- Keep fingers and loose cables out of a timing belt drive under a lift's base plate.
- Datum: the plate's underside, at the lift screw's axis; y runs towards the motor.
- Pulleys at y 0 and y 100, up to 36 mm across. The motor's pulley moves 3 mm each way along y to tension the belt. The screw's end reaches 43.4 mm down.
- The motor's plate lies against the underside: 104 wide, 5 thick, from y 67 to 133, and it moves with the motor. Screw tips stand 1 mm below it at x ±25.
- Two M5 threads in the base plate, at x ±31, y 50.
- It must come off for belt changes and not work loose from vibration.
- Volume: 20 a year.

At 20 a year a deep box with ears is best printed, in ABS. It prints on its closed face with the open side up, so the cavity needs no support.

The box is 52 x 152 x 48 mm with 3 mm walls. Inside, the pulleys have 5 mm at the sides. The motor's pulley keeps 2 mm at the end when it is pulled fully back, and the screw's end clears the floor by 1.6 mm.

At the motor's end the rim is cut 7 mm lower, from y 63 on. The sliding plate takes 5 mm of that and its screw tips 1 mm.

Plastic creeps under a tight screw, which then loosens. The ears therefore have 8.4 mm bores through their full height for steel sleeves, 8 mm across and 48 mm long. The M5 screws clamp the sleeves, and the guard just hangs on large washers.

CAD program (FreeCAD, mm):

```python
"""Belt guard."""

import FreeCAD as App
import Part
from FreeCAD import Vector

UP = Vector(0, 0, 1)


class Block:
    """The room that a piece takes in the machine. The piece's origin is its middle."""

    def __init__(self, x0, x1, y0, y1, z0, z1):
        self.x0, self.x1 = x0, x1
        self.y0, self.y1 = y0, y1
        self.z0, self.z1 = z0, z1
        self.size = (x1 - x0, y1 - y0, z1 - z0)
        self.place = Vector((x0 + x1) / 2, (y0 + y1) / 2, (z0 + z1) / 2)


def span(middle, width):
    return middle - width / 2, middle + width / 2


STEP_Z = 765
COVER_WALL = 3
LIFT_X, LIFT_Y = 318, 920
LIFT_MOTOR_Y = LIFT_Y + 100
LIFT_BASE = Block(*span(LIFT_X, 190), 880, 1070, STEP_Z - 20, STEP_Z)
LIFT_MOTOR_Z = LIFT_BASE.z0
TENSION_PLATE = Block(*span(LIFT_X, 104), *span(LIFT_MOTOR_Y, 66), LIFT_MOTOR_Z - 5, LIFT_MOTOR_Z)
TAKE_UP = 3  # the motor's plate slides this far each way in its slots, to fit the belt and to tension it
BELT_GUARD = Block(*span(LIFT_X, 52), LIFT_Y - 26, LIFT_MOTOR_Y + 26, LIFT_BASE.z0 - 48, LIFT_BASE.z0)
GUARD_EARS = 62
GUARD_SLEEVE = (8, BELT_GUARD.size[2])


def block(x0, x1, y0, y1, z0, z1):
    return Part.makeBox(x1 - x0, y1 - y0, z1 - z0, Vector(x0, y0, z0))


def rounded(solid, radius):
    """Fillets all upright edges of a solid."""
    return solid.makeFillet(radius, [e for e in solid.Edges if e.BoundBox.ZLength > 1])


width, length, height = BELT_GUARD.size
body = block(*span(0, width), *span(0, length), *span(0, height))
ears = block(*span(0, GUARD_EARS + 16), *span(0, 16), *span(0, height))
part = rounded(body.fuse(ears).removeSplitter(), 6)

floor = COVER_WALL - height / 2
room = block(*span(0, width - 2 * COVER_WALL), *span(0, length - 2 * COVER_WALL), floor, floor + height)
cuts = [rounded(room, 3)]

# way for the motor's plate and the tips of its screws
plate = block(TENSION_PLATE.x0, TENSION_PLATE.x1,
              TENSION_PLATE.y0 - TAKE_UP - 1, TENSION_PLATE.y1,
              TENSION_PLATE.z0 - 2, TENSION_PLATE.z1)
cuts.append(plate.translated(BELT_GUARD.place * -1))

for x in span(0, GUARD_EARS):
    cuts.append(Part.makeCylinder((GUARD_SLEEVE[0] + 0.4) / 2, height, Vector(x, 0, -height / 2), UP))

for tool in cuts:
    part = part.cut(tool)

result = part.removeSplitter()
Part.show(result)
```
